The glass band round a servo rotor's magnets could fray or lift at its two edges. A ring has to hold each edge down.

- Under the ring the band is 54.8 mm across, and level for the last 3.5 mm at the rotor's end.
- The ring is slid over the band while its resin is wet and cures in place.
- The finished rotor passes endwise through a 58 mm stator bore and must not touch it.
- The rotor turns at 3,500 rpm, close to strong magnets, whose field the ring should not draw.
- Two a motor, 12,000 a year.

Between the band and the stator's bore there is little more than 1.5 mm a side, so the ring must be thin and still keep its shape. Stainless 304 does that, and it is practically non-magnetic.

The bore is 54.86 mm, which leaves 0.03 mm a side for resin. The outside is 57 mm, so the wall is 1.07 mm and the rotor enters the stator with 0.5 mm to spare all round. At 3,500 rpm the ring's own hoop stress is below 1 MPa, so strength plays no part. A width of 3 mm stays within the band's level part.

It is turned from tube and parted off. One end has 0.3 mm chamfers, inside and out. That end goes on first, so it rides over the wet glass without scraping it. Tumbling takes off the remaining burrs.

The model, in CadQuery:

```python
"""Securing ring."""

import cadquery as cq

PLATE_STEP_R = 27
BANDAGE_T, RING_D, RING_W, RING_EDGE = 0.4, 57, 3, 0.3

RING_BORE = 2 * (PLATE_STEP_R + BANDAGE_T) + 0.06  # goes over the wet band, and is cured with it

ring = (
    cq.Workplane("XY")
    .circle(RING_D / 2)
    .circle(RING_BORE / 2)
    .extrude(RING_W)
    .faces(">Z")
    .edges()
    .chamfer(RING_EDGE)
)

result = ring
```
